Three keys on an outdoor machine's control panel work switches on a circuit board below. The keypad must also keep rain and hose water out of the key holes.

- Datum: the board's upper face, under the middle key. The panel's roof lies from z = 11.4 to z = 14.9.
- The roof has three holes of 18.8 x 22.8 mm with corners of about 3, in a row along y at a pitch of 27.
- A switch stands on the board under the middle of each hole; its plunger ends 5 mm up.
- Free room under the roof: 23 to each side of the row in x, and 43 to each side in y.
- The keys should be felt without looking, also with a wet or gloved finger.
- 50,000 a year.

One silicone mat with all three keys seals every hole at once, because no gap passes through it. Silicone stays soft in frost and sun. It is pressed from a charge in one mould.

The keys are 18 x 22, which leaves 0.4 all round in the holes, and stand 1.3 proud with bevelled edges for the finger. Under them the mat is 26 x 84 and only 0.7 thick. Some 2 of this thin web are free at each key's outer sides and 5 between keys, so one key moves without its neighbour.

A rim about 2 thick runs round the mat down to the board. The board props it against the roof, where silicone adhesive bonds it. A pip 5 across under each key ends at z = 5.2, just above the plunger.

CAD program (FreeCAD, mm):

```python
"""Keypad. A mat that seals the key holes from below. Its rim is bonded to the housing with silicone adhesive, and stands on the board;
a pip under each key meets a switch. The brief's datum, on the board under the middle key, lies here at (-168, 0, 240.6)."""

import math
import FreeCAD as App
import Part
from FreeCAD import Vector

DRAFT = 1
PCB = 1.6
PANEL_Z = 255.5
PANEL_ROOF = 3.5
KEY_X, KEY_PITCH, KEY = -168, 27, (18, 22, 3)
PANEL_BOARD_Z = 239


def tan(degrees):
    return math.tan(math.radians(degrees))


def oblong(long, wide, radius, x=0, y=0):
    return [(x + a * long / 2, y + b * wide / 2, radius) for a, b in ((1, -1), (1, 1), (-1, 1), (-1, -1))]


def outline(corners, z=0, inset=0):
    """A closed wire through the oblong's corners (x, y, radius), moved inward by inset."""
    spots = [Vector(x, y, z) for x, y, _ in corners]
    bends = []
    for k, corner in enumerate(corners):
        u = (spots[k] - spots[k - 1]).normalize()
        v = (spots[(k + 1) % len(spots)] - spots[k]).normalize()
        centre = spots[k] + (v - u) * corner[2]
        radius = corner[2] - inset
        bends.append((centre - v * radius, centre + (u - v) * (radius / math.sqrt(2)), centre + u * radius))
    edges = []
    for bend, after in zip(bends, bends[1:] + bends[:1]):
        edges.append(Part.Arc(*bend).toShape())
        edges.append(Part.LineSegment(bend[-1], after[0]).toShape())
    return Part.Wire(edges)


def stack(corners, levels):
    """A ruled solid through one outline at levels (z, inset)."""
    return Part.makeLoft([outline(corners, z, inset) for z, inset in levels], True, True)


def prism(corners, z0, z1, draft=DRAFT, inset=0):
    """The outline holds at z0 and narrows toward z1 by the draft."""
    return stack(corners, [(z0, inset), (z1, inset + abs(z1 - z0) * tan(draft))])


def cone(d, z0, z1, spot=(0, 0), draft=DRAFT):
    """A boss or a core pin: d across at z0, and narrowing toward z1."""
    high = abs(z1 - z0)
    return Part.makeCone(d / 2, d / 2 - high * tan(draft), high, Vector(*spot, z0), Vector(0, 0, math.copysign(1, z1 - z0)))


PANEL_UNDER = PANEL_Z - PANEL_ROOF
KEYPAD_WEB = 0.7


def key_places():
    return [(KEY_X, k * KEY_PITCH) for k in (-1, 0, 1)]


mat, board, web = oblong(KEY[0] + 8, 2 * KEY_PITCH + KEY[1] + 8, 3, KEY_X), PANEL_BOARD_Z + PCB, PANEL_UNDER - KEYPAD_WEB
keypad = prism(mat, PANEL_UNDER, board)
keypad = keypad.cut(prism(mat, board, web, DRAFT, 2))
keys = [stack(oblong(*KEY, *spot), [(PANEL_UNDER, 0), (PANEL_Z + 0.7, 0.1), (PANEL_Z + 1.3, 0.8)]) for spot in key_places()]
pips = [cone(5, web, board + 5.2, spot, 3) for spot in key_places()]
keypad = keypad.multiFuse(keys + pips).removeSplitter()

result = keypad
Part.show(result)
```
